In a battery-powered ornament, AA cells lie in moulded bays. This contact joins one end of a cell to a lead. Distances are from the bay's floor, toward the door.

1. It slides into a slot 15 mm deep, 11.7 x 0.9 mm at the mouth and 11.4 x 0.6 at the floor. Rails in front leave about 9 mm open in the middle; behind is a wall, solid but for a window at the mouth, 5.4 mm wide and 2.25 mm deep. The closed door hooks a tab through it, which fills the middle of the slot from 12.95 mm on.
2. The cell's axis is 7.15 mm from the floor.
3. At half of the places it meets the cell's plus button, 5.1 mm across. At the others it carries a soldered coil spring, 4.0 mm inside, which must sit centred on the cell.
4. A slit in the floor, 1.0 x 4.4 mm, leads through 1.5 mm of plastic to the wiring side, where a thin lead is soldered on.
5. The spring presses with about 5 N; the current is up to 0.19 A.
6. It must not slide back out of its slot.
7. 200,000 a year, all alike.

At 200,000 a year, a progressive die and 0.4 mm steel strip are the natural choice, with nickel plating for contact and solder. The strip slides freely even at the slot's tight end.

The plate is 11 wide, so each rail laps it by 1 mm, and 12 high, which ends it 3 mm short of the slot's mouth and 0.95 mm short of the door's tab. The wall behind takes the spring's 5 N, so the thin strip does not bend.

One pip serves both ends of a cell. It stands 0.8 mm high on the cell's axis. Its top, 2.3 across, meets the plus button; its root, 3.9 across, centres the 4.0 bore of the spring.

A tag 3 wide and 6 long passes the slit and has a 1.2 mm hole for the lead. Folded over by 70 degrees behind the floor, it also locks the plate in, so no other fastening is needed.

CAD program (CadQuery, mm):

```python
"""Terminal plate. The bay's floor is at y = 0, and the door lies toward -Y."""

from math import radians
import cadquery as cq

cell_d = 14.3
strip_t, contact_w, contact_h, pip_d, pip_h = 0.4, 11, 12, 2.3, 0.8
tag_w, tag_h, tag_hole, tag_hole_z, corner_r = 3, 6, 1.2, 4, 0.5
tag_neck = 1
tag_angle = 70
tag_r = 0.4
tag_axis = ((0, tag_neck, strip_t + tag_r), (1, tag_neck, strip_t + tag_r))
tag_bend = radians(tag_angle) * (tag_r + strip_t / 2)


def contact_blank(width, pips):
    """A contact plate as stamped; its edge on y = 0 stops on the bay's floor. A pip meets a cell's plus button, or centres a spring."""
    plate = (
        cq.Workplane("XY")
        .box(width, contact_h, strip_t, centered=(True, False, False))
        .translate((0, -contact_h, 0))
        .union(cq.Workplane("XY").box(tag_w, tag_h, strip_t, centered=(True, False, False)))
        .edges("|Z")
        .fillet(corner_r)
    )
    pip = cq.Workplane(obj=cq.Solid.makeCone(pip_d / 2 + pip_h, pip_d / 2, pip_h))
    for x in pips:
        plate = plate.union(pip.translate((x, -cell_d / 2, strip_t)))
        plate = plate.cut(pip.translate((x, -cell_d / 2, 0)))
    hole = cq.Workplane("XY").center(0, tag_hole_z).circle(tag_hole / 2).extrude(strip_t)
    return plate.cut(hole)


blank = contact_blank(contact_w, [0])
tag_end = cq.Workplane("XY").box(2 * tag_w, tag_h, 3 * strip_t, centered=(True, False, True))

tail = (
    blank.intersect(tag_end.translate((0, tag_neck + tag_bend, 0)))
    .translate((0, -tag_bend, 0))
    .rotate(*tag_axis, tag_angle)
)
bend = (
    cq.Workplane("XZ", origin=(0, tag_neck, 0))
    .rect(tag_w, strip_t, centered=(True, False))
    .revolve(tag_angle, (0, strip_t + tag_r, 0), (1, strip_t + tag_r, 0))
)
plate = blank.cut(tag_end.translate((0, tag_neck, 0))).union(bend).union(tail)

result = plate
```
